At the lower end of a sprue picker's arm, an air-driven rack turns the gripper by 90°. This housing holds rack and pinion.

- Datum: the vertical pinion axis and the underside of the arm's plate. M6 screws come down through the plate 25 mm to each side, reaching 10 mm below it.
- Pinion: two bearings 12 × 21 × 5 mm, at 34 to 39 and 59 to 64 mm down. It is pressed in from below, and the upper bearing's inner ring (12 to 14.9 mm) must be backed meanwhile.
- Rack piston: diameter 16 mm, length 52 mm, travel 14.1 mm. Its axis runs crosswise, 14 mm in front and 49 mm down. Its O-rings sit 22 mm from its middle.
- End caps: 28 mm square, 34 mm to each side, each with a 16 × 1.5 mm O-ring and four M3 screws on a 21 mm square.
- Retainer: a 1.9 mm plate, screwed on from below, holds the lower bearing against the pinion's pull. Its two M3 screws stand 16 mm to each side, 4 mm behind the axis.
- A turning clamp starts 69 mm down.
- Air 0.49 MPa, 0.8 at most; pull on the pinion 130 N.
- 400 a year.

Crossing bores must lie true to each other, so the body is one block of 6061-T6, 49 × 68 × 64 mm, milled and hard anodised. The anodising gives the piston a hard bore to run in.

The 16 mm bore passes between the bearing seats, 2 mm clear of each. Where it meets the pinion's bore, the opening ends 8.6 mm from the middle. The O-rings' middles come no nearer than 14.9 mm, so in work they never cross its edge. A 30° lead-in at each end lets them in uncut, and recesses 1.15 mm deep squeeze the caps' rings. At assembly the piston goes in with one ring, bare end first, until that end stands out 4 mm at the far mouth, and no further. The bare groove then lies open in the cap's recess and takes the other ring, while the first is still 10 mm from the middle, so that neither is dragged over the opening.

The bearing bore is 20.98 mm for a light press. That is its size after anodising: a layer 0.03 mm thick narrows a bore by about as much, so this bore and the piston's are milled 0.03 mm wider. A 14 mm hole continues to the top: an anvil through it backs the upper inner ring, so the pinion isn't pressed in through the balls. The arm's plate covers it later.

The wall in front of the piston is 5.5 mm thick, and 3.8 mm at the caps' recesses, where 0.8 MPa stresses it to about 2.5 MPa, very little for 6061-T6. The rear corners are bevelled, and the front has a pocket and shallow grooves.

The model, in build123d:

```python
"""Wrist body.

Z points up along the pinion's axis, and X to the rear. The underside of the arm's plate is at Z = -126.
"""

import math
from build123d import *

X, Y, Z = Vector(1, 0, 0), Vector(0, 1, 0), Vector(0, 0, 1)
ADD = Mode.ADD
CUT = Mode.SUBTRACT
BOTH = (-1, 1)


def seats(out, points):
    """The places of screws, nuts or holes: each on its face, with Z along out."""
    return [Plane(origin=p, z_dir=out).location for p in points]


PITCH = {3: 0.5, 4: 0.7, 5: 0.8, 6: 1, 8: 1.25, 10: 1.5, 12: 1.75, 16: 2}
NIP = 0.02
LEAD_IN = 0.5
SEAL_MOUTH, SEAL_LEAD_ANGLE = 0.7, 30  # a bore's mouth is so much wider, and takes in a ring that stands 0.5 over the bore
SEAL_LEAD = SEAL_MOUTH / 2 / math.tan(math.radians(SEAL_LEAD_ANGLE))
GAUGE_14 = 1.9
PROFILE_Z = (-116, 780)
ARM_PLATE_Z = (PROFILE_Z[0] - 10, PROFILE_Z[0])
WRIST_X, WRIST_HALF, WRIST_Z, WRIST_BEVEL = (-28, 21), 34, (-190, ARM_PLATE_Z[0]), 18
WRIST_GROOVES, WRIST_GROOVE_W, WRIST_POCKET, WRIST_POCKET_Z = [WRIST_Z[0] + 5 + 5.5 * k for k in range(6)], 3, 12, (WRIST_Z[1] - 24, WRIST_Z[1] - 4)
MODULE = 1
TEETH = 18
RACK_PITCH_LINE = 5
RACK_D = 16
RACK_Z = -175
RACK_X = -MODULE * TEETH / 2 - RACK_PITCH_LINE
CAP_SEAL_D = 19.4
CAP_SEAL_DEPTH = 1.15
PINION_BEARING_D = 21
PINION_BEARING_W = 5
PINION_BEARINGS_Z = (WRIST_Z[0], -165)
ANVIL_HOLE_D = 14  # under the arm plate: an anvil backs the upper bearing's inner ring while the pinion is pressed in
WRIST_CAP_T = 6
WRIST_CAP_HOLES = 10.5
WRIST_CAPS = [Plane((RACK_X, s * WRIST_HALF, RACK_Z), x_dir=X, z_dir=s * Y).location for s in BOTH]
CAP_SCREWS = seats(Z, [(i * WRIST_CAP_HOLES, j * WRIST_CAP_HOLES, WRIST_CAP_T) for i in BOTH for j in BOTH])
WRIST_SCREWS = seats(Z, [(0, s * 25, ARM_PLATE_Z[1]) for s in BOTH])
RETAINER_SCREWS = seats(-Z, [(4, s * 16, WRIST_Z[0] - GAUGE_14) for s in BOTH])
PLANES = {"x": lambda at: Plane.YZ.offset(at), "y": lambda at: Plane.XZ.offset(-at), "z": lambda at: Plane.XY.offset(at)}
WAYS = {"x": X, "y": Y, "z": Z}


def outline(corners, plane=Plane.XY):
    """A sketch through corners (u, v), or (u, v, radius) where they are rounded."""
    clockwise = sum(a[0] * b[1] - a[1] * b[0] for a, b in zip(corners, [*corners[1:], corners[0]])) < 0
    with BuildSketch(plane) as sketch:
        Polygon(*[c[:2] for c in corners[::-1 if clockwise else 1]], align=None)
        for u, v, *radius in corners:
            if any(radius):
                fillet(sketch.vertices().sort_by_distance((u, v, 0))[0], radius[0])
    return sketch.sketch


def rectangle(u, v, radius=0):
    return [(u[0], v[0], radius), (u[1], v[0], radius), (u[1], v[1], radius), (u[0], v[1], radius)]


def about(half, middle=0):
    return middle - half, middle + half


def mirrored(half):
    """Corners on one side of u = 0, completed by their mirror image."""
    return [*half, *((-u, *rest) for u, *rest in reversed(half) if u)]


def slab(corners, axis, span, mode=ADD):
    """An outline, drawn on the other two axes, extruded over a span of this one."""
    extrude(outline(corners, PLANES[axis](span[0])), span[1] - span[0], dir=WAYS[axis], mode=mode)


def block(x, y, z, mode=ADD):
    with Locations((sum(x) / 2, sum(y) / 2, sum(z) / 2)):
        Box(abs(x[1] - x[0]), abs(y[1] - y[0]), abs(z[1] - z[0]), mode=mode)


def peg(places, d, span, mode=ADD):
    """A cylinder on each place, over a span of its Z."""
    with Locations(*[at * Pos(0, 0, sum(span) / 2) for at in places]):
        Cylinder(d / 2, abs(span[1] - span[0]), mode=mode)


def drill(places, d, depth, start=0):
    peg(places, d, (-start - depth, -start), CUT)


def tap(places, m, depth, start=0, pitch=None):
    """A blind thread, with its pilot hole three pitches deeper."""
    pitch = pitch or PITCH[m]
    drill(places, m, depth, start)
    drill(places, round(m - pitch, 1), depth + 3 * pitch, start)


def lead_in(places, d, start=0):
    with Locations(*[at * Pos(0, 0, -start - LEAD_IN / 2) for at in places]):
        Cone(d / 2, d / 2 + LEAD_IN, LEAD_IN, mode=CUT)


def seal_lead_in(places, d, start):
    with Locations(*[at * Pos(0, 0, -start - SEAL_LEAD / 2) for at in places]):
        Cone(d / 2, (d + SEAL_MOUTH) / 2, SEAL_LEAD, mode=CUT)


(front, back), low = WRIST_X, WRIST_Z[0]
mouth = seats(-Z, [(0, 0, low)])
depth = PINION_BEARINGS_Z[1] + PINION_BEARING_W - low
with BuildPart() as body:
    slab([(x, y) for y, x in mirrored([(WRIST_HALF, front), (WRIST_HALF, back - WRIST_BEVEL), (WRIST_HALF - WRIST_BEVEL, back)])], "z", WRIST_Z)
    slab(rectangle(about(16), WRIST_POCKET_Z, 5), "x", (front, front + WRIST_POCKET), CUT)
    drill(seats(-X, [(front, 0, sum(WRIST_POCKET_Z) / 2)]), 12, 8, WRIST_POCKET)
    for z in WRIST_GROOVES:
        block((front, front + 0.5), about(WRIST_HALF), about(WRIST_GROOVE_W / 2, z), CUT)
    drill(WRIST_CAPS[:1], RACK_D, 2 * WRIST_HALF)
    drill(WRIST_CAPS, CAP_SEAL_D, CAP_SEAL_DEPTH)
    seal_lead_in(WRIST_CAPS, RACK_D, CAP_SEAL_DEPTH)
    drill(mouth, PINION_BEARING_D - NIP, depth)
    drill(mouth, PINION_BEARING_D - 4, depth + 2)
    drill(mouth, ANVIL_HOLE_D, WRIST_Z[1] - low)
    lead_in(mouth, PINION_BEARING_D - NIP)
    tap([cap * at for cap in WRIST_CAPS for at in CAP_SCREWS], 3, 7, WRIST_CAP_T)
    tap(WRIST_SCREWS, 6, 12, 10)
    tap(RETAINER_SCREWS, 3, 7, GAUGE_14)

result = body.part
```
